A drone's arm folds down on a cross pin, and we need that pin.

- It passes a fork 21 mm wide with 6.0 mm holes. Each cheek is 3.45 mm thick.
- Between the cheeks, the arm turns on it in two bronze bushes of 6.02 mm bore.
- One end must stop against the fork. The other takes a DIN 6799 clip of size 4, 0.7 mm thick.
- In flight it carries about 700 N across its axis. If an arm is dropped onto its stop, that rises to about 7.5 kN for a moment.
- The arm folds through 90 degrees a few times a day, by hand, in rain and dust.
- Crews must be able to take it out with hand tools.
- 600 a year.

The dropped arm is the worst case. The pin is cut at two planes: 7,500 / (2 x 28) = 134 MPa. Bending asks far more. The cheeks stand 14.1 mm apart; with the load spread evenly between them, the moment at mid-span is 3,750 x (14.1 / 4 + 3.45 / 2) = 19,700 N mm. The shank's section modulus is 20.9 mm3, so it bears 19,700 / 20.9 = 940 MPa. A soft steel would stay bent, and this pin also rubs in bronze with grit and water about. I turn it from stainless 420, harden it to 50 HRC and blacken it. At that hardness it yields at about 1,350 MPa, 1.4 times the load's stress.

The shank is 5.97 mm, so it slides through the 6.0 mm holes by hand and has 0.05 mm of play in the bushes. A head 10 mm across and 1.5 mm high stops it on one side.

The clip's groove is 4 mm in diameter and 0.8 mm wide. It begins 21.1 mm under the head, which leaves 0.1 mm over the fork. It lies outside the fork, so the thin section carries none of the arm's load. Another 1.3 mm of shank backs the clip, and its end is chamfered to find the holes.

The model, in CadQuery:

```python
"""Fold pin."""

import cadquery as cq

FOLD_PIN_D = 6
FORK_W = 21
PIN_PLAY = 0.03
HEAD_D, HEAD_H = 10, 1.5
GROOVE_D, CLIP_T = 4, 0.7  # DIN 6799 groove, thickness


def pin_profile(d, grip):
    """Radius and z of a headed pin with a DIN 6799 groove; z = 0 under the head."""
    r, groove, end = (d - PIN_PLAY) / 2, -grip - 0.1, -grip - 2.2
    return [
        (0, end),
        (r - 0.3, end),
        (r, end + 0.3),
        (r, groove - CLIP_T - 0.1),
        (GROOVE_D / 2, groove - CLIP_T - 0.1),
        (GROOVE_D / 2, groove),
        (r, groove),
        (r, 0),
        (HEAD_D / 2, 0),
        (HEAD_D / 2, HEAD_H - 0.3),
        (HEAD_D / 2 - 0.3, HEAD_H),
        (0, HEAD_H),
    ]


def turned(profile):
    return cq.Workplane("XZ").polyline(profile).close().revolve(360, (0, 0), (0, 1))


def make_fold_pin():
    return turned(pin_profile(FOLD_PIN_D, FORK_W))


result = make_fold_pin()
```
